This is the centre of a universal joint that carries an android's head. Two axes cross at one point: the head nods 20° each way about one and tilts 15° each way about the other.

From that crossing point:
- The post below has two ears, with inner faces 7 mm out on the nodding axis. A 4 mm steel pin runs right through both, and is fixed in them.
- The platform above has two ears, with inner faces 7 mm out on the tilting axis. Each holds a 3 mm pin that ends 3 mm from the centre.
- The fork's floor and the platform are each 14 mm away.

The head weighs 1.3 kg. Two actuators behind the joint can add 156 N, up or down. A servo on the platform turns the head. If someone holds the head still, the servo stalls at 6 N m, and this joint takes that torque, since the actuators have ball ends. The joint moves slowly but all day long, and nobody will oil it. Play shows up as a wobbling head. 60 a year.

The pins are steel and fixed in their ears, so this block is the bearing. Brass runs on steel without seizing when it's dry, and it mills and reams cleanly.

The block is 13.8 mm square, which leaves 0.1 mm to each ear: free to turn, with little end play. It is 9 mm high. Its corners swing on a radius of 8.2 mm, well inside the 14 mm of room, and 2.5 mm of metal stays over the larger bore.

The bores are 4.05 and 3.05 mm, so each pin has 0.05 mm of play. They cross in the middle, since the axes must meet. The short pins end 1 mm before the long one.

The worst load up or down is 156 + 13 = 169 N. Each short pin bears on 3 x 3.9 mm, so the pair sees about 7 MPa.

A held head is harder on the block. The middles of the two bearing lengths lie 9.9 mm apart, so 6 N m puts 6000 / 9.9 = 610 N on each short pin, or about 52 MPa. Even soft brass yields only at about 120 MPa, so the bores keep their shape. That is a load for a rare stall, not for running all day.

It is milled from bar, then drilled and reamed in a jig that sets both bores square.

The model, in CadQuery:

```python
"""Neck cross."""

import cadquery as cq

FORK = (7, 11)
CROSS_PIN = 4
TILT_PIN = 3
CROSS_PLAY = 0.05

half = FORK[0] - 0.1
cross_bore = cq.Workplane("YZ").circle((CROSS_PIN + CROSS_PLAY) / 2).extrude(2 * half, both=True)
tilt_bore = cq.Workplane("XZ").circle((TILT_PIN + CROSS_PLAY) / 2).extrude(2 * half, both=True)

cross = (
    cq.Workplane("XY")
    .box(2 * half, 2 * half, 2 * 4.5)
    .edges("|Z")
    .fillet(1.5)
    .cut(cross_bore)
    .cut(tilt_bore)
)

result = cross
```
